A 3 mm metal link joins a strap to an elastic band behind the wearer's thigh, on a wearable lifting aid. Its bars and sewn loops would catch on clothing. Give it a cover.

Datum: the middle of the link's narrow end, on its rear face. The link is 20 mm wide there, 53 mm at 17.5 mm along, and 51 mm at its far end, 27 mm along. A 15 mm strap leaves by the narrow end and 45 mm elastic by the wide end, both 1.5 mm thick and lying on the rear face. The link has two 2.5 mm holes, 13 mm along and 10 mm to each side, for 2.2 x 8 mm screws driven from the body side. On half of them a 1 mm steel tab replaces the strap; its rivets stand 2.5 mm high. The link takes all the pull. We need 8,000 a year.

With no pull to carry, this is a thin shell. At 8,000 a year a mould pays, and PC-ABS takes knocks and thread-forming screws. The cap follows the link's outline, so no metal edge is left standing out, and is 7 mm high with 1.4 mm walls, which clears the rivets. Three degrees of draft outside and one inside let it leave the mould, and thin the side walls to 1.2 mm under the top. A 1.5 mm radius round the top slides off clothing.

Both webbings leave through notches in the rim, 16 and 46 mm wide and 2 mm high. That is 1 mm more than each band's width and 0.5 mm more than its thickness. Because the notches are open at the rim, the mould needs no slides.

Two bosses, 4.6 mm across with 1.7 mm pilot holes, stand on the link at its screw holes. An 8 mm screw leaves 5 mm to bite after the link, and the pilot is 5.6 mm deep, so the outside stays unbroken.

CAD program (CadQuery, mm):

```python
"""Band fitting."""

import math
import cadquery as cq

COVER_DRAFT = 3
WEBBING = 15
WEBBING_THICK = 1.5
SLOT_PLAY = 1  # of webbing in a slot
FITTING_EDGE = [(0, 10, 2), (17.5, 26.5, 4), (27, 25.5, 2.5)]
FITTING_LENGTH, FITTING_HEIGHT, FITTING_WALL = 27, 7, 1.4
FITTING_SCREW = (13, 10)
FITTING_BOSS = 4.6
FITTING_PILOT = 1.7
ELASTIC_WIDTH = 45


def neighbours(corners):
    """Each corner, with the unit directions of the edges that reach it and leave it."""
    for before, corner, after in zip([corners[-1], *corners], corners, [*corners[1:], corners[0]]):
        here = cq.Vector(*corner[:2])
        yield corner, (here - cq.Vector(*before[:2])).normalized(), (cq.Vector(*after[:2]) - here).normalized()


def inset(corners, by):
    """An anticlockwise outline moved inward."""
    moved = []
    for (x, y, radius), come, go in neighbours(corners):
        mitre = cq.Vector(-come.y - go.y, come.x + go.x) * (by / (1 + come.dot(go)))
        moved.append((x + mitre.x, y + mitre.y, max(radius - math.copysign(by, come.cross(go).z), 0.5)))
    return moved


def outline(corners, z=0):
    """The wire of an outline, with its corners rounded."""
    path = cq.Workplane("XY", origin=(0, 0, z))
    for i, ((x, y, radius), come, go) in enumerate(neighbours(corners)):
        here = cq.Vector(x, y)
        half_turn = math.acos(come.dot(go)) / 2
        setback = radius * math.tan(half_turn)
        start, end = here - come * setback, here + go * setback
        middle = here + (go - come).normalized() * (radius / math.cos(half_turn) - radius)
        path = path.lineTo(start.x, start.y) if i else path.moveTo(start.x, start.y)
        path = path.threePointArc((middle.x, middle.y), (end.x, end.y))
    return path.close().val()


def tapered(corners, z0, z1, draft):
    """A prism that narrows from z0 to z1."""
    narrow = inset(corners, abs(z1 - z0) * math.tan(math.radians(draft)))
    return cq.Workplane(obj=cq.Solid.makeLoft([outline(corners, z0), outline(narrow, z1)], True))


def rectangle(x0, x1, y0, y1, radius):
    return [(x0, y0, radius), (x1, y0, radius), (x1, y1, radius), (x0, y1, radius)]


def post(x, y, z0, z1, d0, d1):
    """A cone along z, d0 across at z0 and d1 at z1."""
    return cq.Workplane(obj=cq.Solid.makeCone(d0 / 2, d1 / 2, z1 - z0, cq.Vector(x, y, z0), cq.Vector(0, 0, 1)))


def webbing_slot(x0, x1, webbing):
    half = (webbing + SLOT_PLAY) / 2
    return rectangle(x0, x1, -half, half, 1)


FITTING_OUTLINE = [(x, -y, r) for x, y, r in FITTING_EDGE] + FITTING_EDGE[::-1]
FITTING_SCREWS = [(FITTING_SCREW[0], side * FITTING_SCREW[1]) for side in (-1, 1)]

# The cap over a band link, screwed on from the body side; it carries no load.
room = FITTING_HEIGHT - FITTING_WALL
outside = tapered(FITTING_OUTLINE, 0, FITTING_HEIGHT, COVER_DRAFT).faces(">Z").edges().fillet(1.5)

hollow = tapered(inset(FITTING_OUTLINE, FITTING_WALL), -0.5, room, 1)
for x0, x1, width in ((-2, 4, WEBBING), (FITTING_LENGTH - 4, FITTING_LENGTH + 2, ELASTIC_WIDTH)):
    hollow = hollow.union(tapered(webbing_slot(x0, x1, width), -0.5, WEBBING_THICK + 0.5, COVER_DRAFT))
for x, y in FITTING_SCREWS:
    boss = post(x, y, 0, room, FITTING_BOSS, FITTING_BOSS + 0.2)
    pilot = post(x, y, 0, room, FITTING_PILOT, FITTING_PILOT - 0.1)
    hollow = hollow.cut(boss.cut(pilot))

result = outside.cut(hollow)
```
